The powered elbow of a prosthetic arm needs a small gear on its motor shaft, to drive a brass gear six times slower on a parallel axis 21 mm away; that gear will be cut to suit yours. The motor shaft is 3 mm in diameter with a flat 0.5 mm deep, stands 3.6 mm out of the case wall, and gives 0.15 N m at most at up to 1190 rpm. The pair runs greased inside a housing, reverses all day, and is needed 500 times a year.

A ratio of 6 at 21 mm centres gives pitch diameters of 6 and 36 mm. Module 0.5 makes that 12 and 72 teeth. Twelve standard teeth would be undercut, so I shift the profile by 0.3, just over the 0.298 that avoids it. This also leaves 1 mm of steel between the tooth roots and the round part of the bore.

The peak tooth force is 0.15 N m / 3 mm = 50 N. On a 3 mm face, with a form factor of 0.245, that is about 136 MPa. Quenched and tempered 42CrMo4 takes it without further hardening. The 3 mm face also fits the free length of shaft.

The blank is turned, the D-shaped bore broached, and the teeth hobbed. The bore has 0.05 mm of play for retaining compound, while the flat carries the torque.

CAD program (CadQuery, mm):

```python
"""Elbow pinion."""

import math
import cadquery as cq

GLUE_GAP = 0.05
MOTOR_FLAT = 0.5  # depth of the flat on the motor shaft
ELBOW_PINION = (0.5, 12, 0.3)
ELBOW_FACE, BACKLASH = 3, 0.04
ELBOW_MOTOR = (22, 13, 22, 30, 10, 7.6, 17, 4, 2, 3)  # head and motor (diameter, length), boss, shaft length, bolt circle, screws, thread, shaft


def polar(radius, angle, centre=(0, 0)):
    return centre[0] + radius * math.cos(math.radians(angle)), centre[1] + radius * math.sin(math.radians(angle))


def tip_d(gear):
    module, teeth, shift = gear
    return module * (teeth + 2 + 2 * shift)


def half_tooth(gear, r, backlash=BACKLASH):
    """Half the angle that an involute tooth of 20 degrees takes up at a radius."""
    module, teeth, shift = gear
    pressure = math.radians(20)
    roll = math.acos(min(module * teeth / 2 * math.cos(pressure) / r, 1))
    return math.degrees((math.pi / 2 + 2 * shift * math.tan(pressure) - backlash / module) / teeth + math.tan(pressure) - pressure - math.tan(roll) + roll)


def gear_face(gear):
    """Involute teeth, the first on +X."""
    module, teeth, _ = gear
    base, tip = module * teeth / 2 * math.cos(math.radians(20)), tip_d(gear) / 2
    root = tip - 2.25 * module
    foot = max(base, root)
    middle = (foot + tip) / 2
    at_foot, at_middle, at_tip = (half_tooth(gear, r) for r in (foot, middle, tip))
    step = 360 / teeth
    outline = cq.Workplane("XY").moveTo(*polar(root, -at_foot))
    for k in range(teeth):
        mid = k * step
        if foot > root:
            outline = outline.lineTo(*polar(foot, mid - at_foot))
        outline = (
            outline.threePointArc(polar(middle, mid - at_middle), polar(tip, mid - at_tip))
            .threePointArc(polar(tip, mid), polar(tip, mid + at_tip))
            .threePointArc(polar(middle, mid + at_middle), polar(foot, mid + at_foot))
        )
        if foot > root:
            outline = outline.lineTo(*polar(root, mid + at_foot))
        outline = outline.threePointArc(polar(root, mid + step / 2), polar(root, mid + step - at_foot))
    return outline.close()


def d_section(d, play=0):
    r = (d + play) / 2
    flat = r - MOTOR_FLAT
    y = math.sqrt(r**2 - flat**2)
    return cq.Workplane("XY").moveTo(flat, -y).lineTo(flat, y).threePointArc((-r, 0), (flat, -y)).close()


gear = ELBOW_PINION
face = ELBOW_FACE
bore = d_section(ELBOW_MOTOR[9], GLUE_GAP)

wheel = gear_face(gear).extrude(face).cut(bore.extrude(face))

result = wheel
```
